We need the removable cover over the batteries and electronics in the nose of a jet-powered model aircraft; one a year. Datum: nose tip, x aft, y right, z up from the parting plane, in mm.

The leading edge runs smoothly through (x, y) 0, 0; 29, 50; 122, 100; 250, 150; 450, 235; 715, 380. Outer height at a distance a behind it is H√(1−e^(−a/L)). On the centre line H is 117, 115, 107 at x 0, 400, 700, and L is 118. At y 380 H is 88, 85, 79, and L is 230. Blend both with (y/380)².

The fixed nose cap ends at x 36, the rear deck starts at x 463.25, and the lower shell's rim lies at z 0. Blocks for 2.9 mm tapping screws stand behind both flanks at x 132, 279 and 440, z 7. Plywood frames at x 86.5 to 92.5 and 461.5 to 464.5 end 0.08 and 0.15 mm under the cover's inside. Suction reaches 1.5 kPa. It is opened at every battery check.

The cover must follow a doubly curved surface, come off often and hold against suction. For one piece a year I form ABS sheet over a tool and trim it. The shape opens downwards with no undercut, so it lifts off the tool.

The wall is 1.7 mm throughout. It is plain inside but for one rib, since batteries and electronics need the room. The rear edge is 480 mm wide and held only at the flanks; without the rib its nearly flat middle 300 mm, taken as a clamped strip of ABS (2200 MPa), would bow 35 mm at 1.5 kPa, and the curved shell ahead would hold back only part of that. So a rib of 3 mm ABS sheet, 18 mm deep, is cut to the curve and cemented inside from flank to flank at x 455 to 458, clear of the frame behind it. Clamped over the same 300 mm and carrying the suction on 100 mm of the cover's length, the rib alone bows 1 mm. It is ABS like the skin, so solvent cement joins the two and they grow alike in the sun.

The plan area is about 0.13 m², so 1.5 kPa lifts it with 200 N, or 33 N at each of the six screws. Their holes are 3.4 mm for 2.9 mm screws; the 0.5 mm of play takes up trimming errors. The holes stand square to the flank, so the heads seat flat.

I trim the edges to x 36.5 and 462.75 and to z 0.5. That leaves a gap of about 0.5 mm all round, so the edges need no filing. The two frames may: formed sheet strays by a few tenths of a millimetre, more than the 0.08 and 0.15 mm left over them. Where the cover rides on a frame, I sand the frame's edge under it until the cover drops in.

The part in build123d (millimetres):

```python
"""Nose cover."""

import functools
import math
from bisect import bisect
from build123d import *

cached = functools.cache
UP = 1
SEAM = 0.5
BODY_HALF = 380
BODY_END = 1630
BODY_WALL = 1.7
LEADING_EDGE = [(0, 0), (50, 29), (100, 122), (150, 250), (235, 450), (380, 715), (500, 915), (640, 1102), (800, 1255), (1030, 1420), (1300, 1591), (1650, 1806)]  # y, x
BODY_ROWS = [  # x, deck on the centre line and at the wing root, belly on the centre line and at the wing root
    (0, 117, 88, 143, 122), (400, 115, 85, 140, 112), (700, 107, 79, 131, 95), (900, 99, 74, 124, 85), (1090, 88, 70, 117, 79),
    (1250, 73, 63, 106, 72), (1430, 44, 40, 80, 59), (1630, 7, 6, 40, 38), (1750, -18, -18, 20, 20)]
BODY_NOSE = ((118, 230), (262, 300))  # length over which deck and belly round off to the leading edge: centre line, wing root


def faired(xs, ys):
    """The natural cubic spline through the offsets, as a function."""
    h = [b - a for a, b in zip(xs, xs[1:])]
    diagonal, right, bend = [1.0], [0.0], [0.0] * len(xs)
    for i in range(1, len(h)):
        carry = h[i - 1] / diagonal[-1] if i > 1 else 0
        diagonal.append(2 * (h[i - 1] + h[i]) - carry * h[i - 1])
        right.append(6 * ((ys[i + 1] - ys[i]) / h[i] - (ys[i] - ys[i - 1]) / h[i - 1]) - carry * right[-1])
    for i in range(len(h) - 1, 0, -1):
        bend[i] = (right[i] - h[i] * bend[i + 1]) / diagonal[i]

    def curve(x):
        i = min(max(bisect(xs, x) - 1, 0), len(h) - 1)
        a, b = (xs[i + 1] - x) / h[i], (x - xs[i]) / h[i]
        return a * ys[i] + b * ys[i + 1] + ((a ** 3 - a) * bend[i] + (b ** 3 - b) * bend[i + 1]) * h[i] ** 2 / 6
    return curve


def mix(a, b, t):
    return a + (b - a) * t


def steps(a, b, count):
    return [mix(a, b, k / count) for k in range(count + 1)]


def columns(rows):
    first, *others = zip(*rows)
    return [faired(first, other) for other in others]


leading_edge, = columns([(-y, x) for y, x in LEADING_EDGE[:0:-1]] + LEADING_EDGE)
deck_mid, deck_root, belly_mid, belly_root = columns(BODY_ROWS)


def body_height(aft, y, side):
    """Height of deck or belly, so far aft of the leading edge."""
    x, out = leading_edge(y) + aft, (y / BODY_HALF) ** 2
    if side == UP:
        return mix(deck_mid(x), deck_root(x), out) * math.sqrt(1 - math.exp(-aft / mix(*BODY_NOSE[0], out)))
    return -mix(belly_mid(x), belly_root(x), out) * math.sqrt(math.tanh(aft / mix(*BODY_NOSE[1], out)))


class Panel:
    """A lifting surface in its own frame: x along the chord, y along the span, z from its mould line."""

    def __init__(self, front, height, wall, stations):
        self.front, self.height, self.wall, self.stations = front, height, wall, stations

    def point(self, s, y, side, depth=0.0):
        """The point s squared aft of the leading edge at station y, moved in by depth, and still at that station."""
        def outside(s, v):
            return self.front(v) + s * s, self.height(s * s, v, side if s >= 0 else -side)

        v = y
        for _ in range(12 if depth else 1):
            (x, z), (xs, zs), (xv, zv) = outside(s, v), outside(s + 1e-4, v), outside(s, v + 1e-3)
            normal = (-(zs - z) * 1e-3, (zs - z) * (xv - x) - (xs - x) * (zv - z), (xs - x) * 1e-3)
            inward = -side * depth / math.hypot(*normal)
            if abs(v - (v := y - inward * normal[1])) < 1e-3:
                break
        return x + inward * normal[0], z + inward * normal[2] if s else 0.0

    def z(self, x, y, side, depth=0.0):
        """Height of the surface that lies depth under the outside."""
        if not depth:
            return self.height(max(x - self.front(y), 0), y, side)
        low, high = 0.0, math.sqrt(max(x - self.front(y), 0) + 4 * abs(depth)) + 1
        for _ in range(19):
            s = (low + high) / 2
            low, high = (s, high) if self.point(s, y, side, depth)[0] < x else (low, s)
        return self.point(s, y, side, depth)[1]

    def curve(self, y, end, side, depth=0.0, count=32):
        """The section at station y, from the leading edge to x = end."""
        reach = math.sqrt(end - self.front(y))
        points = [self.point(s, y, side, depth) for s in steps(0, reach, count)]
        return Edge.make_spline([Vector(x, y, z) for x, z in points], parameters=list(range(count + 1)))

    def tangent(self, x, y, side, depth=0.0, toward=(1, 0)):
        """The place on that surface, with its z pointing out of the aircraft."""
        at = Vector(x, y, self.z(x, y, side, depth))
        along, across = (Vector(u, v, (self.z(x + u, y + v, side, depth) - self.z(x - u, y - v, side, depth)) / 2) for u, v in (toward, (-toward[1], toward[0])))
        return Plane(at, x_dir=along, z_dir=along.cross(across) * side).location

    def skin(self, side, end, stations=None):
        """One skin as a solid, lofted through its thin sections."""
        wires = []
        for y in stations or self.stations:
            outer, inner = (self.curve(y, end(y), side, depth) for depth in (0, self.wall))
            wires.append(Wire([outer, Edge.make_line(outer @ 1, inner @ 1), inner, Edge.make_line(inner @ 0, outer @ 0)]))
        return Solid.make_loft(wires)

    def room(self, face, depth, xs, ys):
        """What lies between the mould line and the surface that is depth under that skin."""
        wires = []
        for x in steps(*xs, 6):
            arch = Edge.make_spline([Vector(x, y, self.z(x, y, face, depth)) for y in steps(*ys, 8)], parameters=list(range(9)))
            wires.append(Wire([arch, *Wire.make_polygon([arch @ 1, (x, ys[1], 0), (x, ys[0], 0), arch @ 0], close=False).edges()]))
        return Solid.make_loft(wires)


HALF_STATIONS = (12, 25, 40, 56, 74, 95, 120, 150, 185, 225, 265, 305, 345, 385)
BODY = Panel(leading_edge, body_height, BODY_WALL, [-y for y in HALF_STATIONS[::-1]] + [0, *HALF_STATIONS])


def oblong(x0, x1, y0, y1):
    with BuildSketch() as sketch:
        with Locations(((x0 + x1) / 2, (y0 + y1) / 2)):
            Rectangle(abs(x1 - x0), abs(y1 - y0))
    return sketch.sketch


def rod(diameter, start, end):
    way = Vector(end) - Vector(start)
    return Solid.make_cylinder(diameter / 2, way.length, Plane(start, z_dir=way))


def facing(point, way, toward=None):
    """A place at the point, with its z along that way."""
    return Plane(point, x_dir=toward, z_dir=way).location


def trimmed(skin, plan, side, rim=0.09):
    with BuildPart() as part:
        add(skin)
        extrude(plan.moved(Pos(0, 0, side * rim)), amount=170, dir=(0, 0, side), mode=Mode.INTERSECT)
    return part.part


CAP_END, COVER_END = 36, 463
COVER_SCREWS = (132, 279, 440)
COVER_SCREW_Z = 7
RIB_X, RIB_DEPTH = (455, 458), 18  # faces and depth of the rib that stiffens the rear edge


def body_skin_end(y):
    return BODY_END + 15


@cached
def body_skin(face):
    return BODY.skin(face, body_skin_end)


def nose_cover_plan():
    return oblong(CAP_END + SEAM, COVER_END - SEAM / 2, -BODY_HALF, BODY_HALF)


def flank(x, z):
    """The point at that height on the right side of the nose cover."""
    low, high = 0, BODY_HALF
    for _ in range(30):
        y = (low + high) / 2
        low, high = (y, high) if BODY.z(x, y, UP) > z else (low, y)
    return Vector(x, y, z)


def rear_rib():
    """ABS sheet cemented inside from flank to flank; its outer edge is drawn half way into the wall, to join the skin."""
    sections = []
    for x in RIB_X:
        crown, half = BODY.z(x, 0, UP), flank(x, 0).Y
        outside = [(y, BODY.z(x, y, UP)) for y in (half * math.sin(t) for t in steps(-1.5, 1.5, 24))]
        outer, inner = (Edge.make_spline([Vector(x, y * (1 - depth / half), z * (1 - depth / crown)) for y, z in outside], parameters=list(range(25)))
                        for depth in (BODY_WALL / 2, BODY_WALL + RIB_DEPTH))
        sections.append(Wire([outer, Edge.make_line(outer @ 1, inner @ 1), inner, Edge.make_line(inner @ 0, outer @ 0)]))
    return Solid.make_loft(sections, ruled=True)


def cover_screw_place(x):
    """On the right side of the nose cover, z pointing out."""
    along, up = flank(x + 1, COVER_SCREW_Z) - flank(x - 1, COVER_SCREW_Z), flank(x, COVER_SCREW_Z + 1) - flank(x, COVER_SCREW_Z - 1)
    return facing(flank(x, COVER_SCREW_Z), up.cross(along), along)


@cached
def make_nose_cover():
    holes = [rod(3.4, (0, 0, -4), (0, 0, 2)).moved(cover_screw_place(x)) for x in COVER_SCREWS]
    holes += [mirror(hole, Plane.XZ) for hole in holes]
    with BuildPart() as cover:
        add(trimmed(body_skin(UP), nose_cover_plan(), UP, SEAM))
        add(rear_rib())
        add(holes, mode=Mode.SUBTRACT)
    return cover.part


def raised(point, z):
    return Vector(point.X, point.Y, z)


def arch(start, end, z):
    return [start, raised(start, z), raised(end, z), end]


result = make_nose_cover()
```
